- Closes the opening in the sloping tail of a robot's turret, over a cable guide and a grease plug. It comes off for greasing.
- The turret's seat is flat and slopes at 33°. Datum: the middle of its upper edge, x down the slope.
- Opening: from x = 18 to x = 100, up to 62 either side of the middle, with a round lower end.
- Threads in the seat: M4 at (11, ±75), (10, 0) and (95, ±32).
- Keep within 120 down the slope and 176 across at the upper edge, narrowing with the tail to a round end. The seat can be milled down to suit the cover.
- The turret swings past people and workpieces, so nothing should stand proud.
- Load: a hand leaning on it. Dust and weld spatter outside.
- 300 a year.

A flat opening and a flat seat need only a flat plate. It is laser cut from aluminium 5052-H32, and the five holes are drilled and countersunk in a jig.

The sheet is 4 mm thick. A 90° countersink of ⌀9 over a 4.5 mm hole goes 2.25 mm deep, which leaves 1.75 mm of plain hole under the head, and M4 countersunk screws end flush. With the seat milled 4 mm down, the whole cover lies level with the tail.

The outline starts 1 mm from the seat's upper edge, is 174 mm wide there, measured to the sharp corners, and narrows to a nose of 50 mm radius. That leaves a land 15 to 17 mm wide round most of the opening, where the screws sit. The two upper corners have a radius of 4 mm.

The tail sets the width at the top. With 178 mm at the upper edge, the flanks would overhang the tail by up to 1.3 mm a side just below the upper corners; with 174 mm they stay on the seat, at least 0.5 mm inside its edge.

The part in CadQuery (millimetres):

```python
"""Tail cover."""

import math
import cadquery as cq

CLEAR = {3: 3.4, 4: 4.5, 5: 5.5, 6: 6.6, 8: 9, 10: 11, 16: 18}

TAIL_COVER_T = 4
X, R, FRONT, HALF, CORNER = 67, 50, 1, 87, 4
TAIL_HOLES = [(11, -75), (10, 0), (11, 75), (95, -32), (95, 32)]


def nose_and_flanks(x, r, corner):
    """An outline with a round nose about (x, 0) and tangents from it to the corners; symmetric about the x axis."""
    cx, cy = corner
    turn = math.atan2(cy, cx - x) - math.acos(r / math.hypot(cx - x, cy))
    touch = (x + r * math.cos(turn), r * math.sin(turn))
    return (
        cq.Workplane("XY")
        .moveTo(*touch)
        .lineTo(cx, cy)
        .lineTo(cx, -cy)
        .lineTo(touch[0], -touch[1])
        .threePointArc((x + r, 0), touch)
        .close()
    )


COUNTERSINK_D = 9

cover = (
    nose_and_flanks(X, R, (FRONT, HALF))
    .extrude(TAIL_COVER_T)
    .edges("|Z and <X")
    .fillet(CORNER)
    .faces(">Z")
    .workplane(origin=(0, 0, 0))
    .pushPoints(TAIL_HOLES)
    .cskHole(CLEAR[4], COUNTERSINK_D, 90)
)

result = cover
```
